The hub carries the tyre of a floor robot's drive wheel and joins it to the axle. Measure from the wheel's mid-plane, outboard positive.

A thermoplastic elastomer tyre, 66 mm across and 16 mm wide, will be moulded round it and needs about 4.5 mm of radial thickness. The steel axle comes in from the inboard side. Its hexagon head is 8 mm across flats and 4 mm long, with its underside at −3.5 mm, and its shank is 4.94 mm across. The gear case stands outboard at +9 mm. From it a bearing boss 12.8 mm across reaches into the wheel as far as −0.7 mm and must turn free of the hub.

Load is up to 14.3 N on the tyre and 0.58 N m through the axle's head. Expect grit, hair and mop water. 100,000 a year.

The bearing boss reaches past the mid-plane, so the hub has to be a cup that opens outboard. Its 2 mm web lies at the inboard face.

I mould it in ABS, to which a suitable elastomer bonds. The mould parts round the middle of the rim. The rim is 57 mm across there and falls away by 2° to both sides, which gives draft and also helps hold the tyre sideways. Its wall is about 2 mm.

The central boss ends at −1.0 mm, 0.3 mm short of the bearing boss. Six ribs, 1.3 mm thick, tie it to the rim and stop 0.5 mm lower.

A hexagonal pocket, 8.15 mm across flats, takes the torque on the head's flats. It is 4.5 mm deep, so the head lies 0.5 mm below the surface. Beyond it a 4.86 mm bore grips the shank by 0.08 mm, with a chamfer to start it.

The part in CadQuery (millimetres):

```python
"""Wheel hub."""

import math

import cadquery as cq

WALL = 2
DRAFT = 0.6
WHEEL_W = 16
TRACK = 244
RIM_R = 28.5
ARM_X = 131
AXLE_D = 5
HEX_AF = 8
AXLE_Z = -12.5
AXLE_BOSS_Z = -9.7


def lean(height, angle=DRAFT):
    """How far a side leans in over the height at the draft angle."""
    return height * math.tan(math.radians(angle))


half = WHEEL_W / 2
seat = ARM_X + AXLE_Z - TRACK / 2
floor = WALL - half
boss_top = ARM_X + AXLE_BOSS_Z - 0.3 - TRACK / 2
bore_r = (AXLE_D - 0.14) / 2

# Rim, web and axle boss, with the bore and its lead-in above the hex seat
hub = (
    cq.Workplane("XZ")
    .polyline(
        [
            (0, -half),
            (RIM_R - lean(half, 2), -half),
            (RIM_R, 0),
            (RIM_R - lean(half, 2), half),
            (RIM_R - 2.1, half),
            (RIM_R - 2.1 - lean(half - floor, 1), floor),
            (6.8, floor),
            (6.8 - lean(boss_top - floor), boss_top),
            (bore_r, boss_top),
            (bore_r, seat + 0.3),
            (bore_r + 0.3, seat),
            (0, seat),
        ]
    )
    .close()
    .revolve(360, (0, 0), (0, 1))
)

# Ribs from the boss to the rim
rib_x0, rib_x1 = 6, RIM_R - 1.5
ribs = (
    cq.Workplane("XY", origin=(0, 0, floor))
    .polarArray((rib_x0 + rib_x1) / 2, 0, 360, 6)
    .rect(rib_x1 - rib_x0, 1.3)
    .extrude(-1.5 - floor, taper=DRAFT)
)

# Hex pocket in the inboard face, with corners on the X axis
hex_pocket = (
    cq.Workplane("XY", origin=(0, 0, -half))
    .polygon(6, (HEX_AF + 0.15) / math.cos(math.radians(30)))
    .extrude(seat + half, taper=DRAFT)
)

result = hub.union(ribs).cut(hex_pocket)
```
